A dipper arm is swung by a cylinder that pulls on its tail, and two ears hold the cylinder's pin off the tail's flat end. The pin lies 135 mm from that face. Measured along the face, the flat begins about 96 mm to one side of the pin and ends about 220 mm to the other.

The cylinder's eye is 80 mm wide, and a collar of 95.25 mm, 88 mm long, stands in each ear. Inside the arm, stiffeners lie from 75 to 100 mm off the centre plane. They back the flat only as far as 83 mm past the pin on its longer side; from 126 mm on, two lugs of another cylinder stand behind it, 66 to 85 mm off the centre plane. The pull reaches 279 kN for the pair, and its direction swings through about 125° as the arm moves. Make 60 a year.

Because the pull swings so far, the ear has to stand bending along the face as well as plain tension. The pin lies 58 mm off the middle of the foot, so the longest lever is √(135² + 58²) = 147 mm, and the worst bending is 140 kN × 0.147 m = 20.6 kN m. I use nearly all of the flat, a foot of 300 mm. In 19 mm S355 that gives 287,000 mm³ and 72 MPa. At one end of the swing the pull also presses on the face, which adds 13 MPa: some 84 MPa in all.

Round the pin the ear has a radius of 68 mm, about 20 mm of steel outside the collar's hole. Those two ligaments alone would carry 140 kN at some 180 MPa. The welded collar, a thick tube, shares it. Straight flanks run from that round down to 15 mm blunt ends, which leave the weld an edge to go round.

The ears are set 70 mm off the centre plane, so most of their thickness stands over the stiffeners inside and, further along, over the other cylinder's lugs, and the end plate is not left to bend. A flat laser-cut profile, bored for its collar, is all this needs.

The model, in CadQuery:

```python
"""Tail ear, drawn in the arm's side view: the origin is the arm's pivot on the boom, x runs along the arm toward its tip, and the cylinder's pin lies at TAIL_PIN."""

import math
import cadquery as cq

T10 = 9.53
T19 = 19.05
BOSS_GAP = 0.2  # play a side of a boss, which is cold-drawn tube, in its bored hole
TOE = 15  # blunt end of a lug or gusset
COLLAR = 95.25
LUG_R = 68
BACK_CORNER = (-265, -168)
HEEL = (-240, -375)
HEEL_LIP = 125
TAIL_PIN = (-395, -295)


def step(p, length, way, left=0):
    c, s = math.cos(math.radians(way)), math.sin(math.radians(way))
    return (p[0] + length * c - left * s, p[1] + length * s + left * c)


def heading(p, q):
    return math.degrees(math.atan2(q[1] - p[1], q[0] - p[0]))


def tangent(a, b, ra=0, rb=0):
    """The straight from corner or circle a to b: its two ends and its heading."""
    way = heading(a, b) + math.degrees(math.asin((ra - rb) / math.dist(a, b)))
    return step(a, 0, way, -ra), step(b, 0, way, -rb), way


END_WAY = heading(BACK_CORNER, HEEL)


def boss_hole(boss):
    """Radius of the hole that a collar or hub is welded into. It is cut under size and bored; plates that share a boss are slid on it before they are welded."""
    return boss / 2 + BOSS_GAP


top, low = step(BACK_CORNER, 18, END_WAY, -T10), step(HEEL, HEEL_LIP - TOE, END_WAY, -T10)
top_toe, low_toe = step(top, 0, END_WAY, -TOE), step(low, 0, END_WAY, -TOE)

_, arc_start, way_in = tangent(top_toe, TAIL_PIN, rb=LUG_R)
arc_end, _, way_out = tangent(TAIL_PIN, low_toe, ra=LUG_R)
arc_middle = step(TAIL_PIN, 0, way_in + (way_out - way_in) % 360 / 2, -LUG_R)

result = (
    cq.Workplane("XY")
    .moveTo(*low)
    .lineTo(*top)
    .lineTo(*top_toe)
    .lineTo(*arc_start)
    .threePointArc(arc_middle, arc_end)
    .lineTo(*low_toe)
    .close()
    .moveTo(*TAIL_PIN)
    .circle(boss_hole(COLLAR))
    .extrude(T19)
)
```
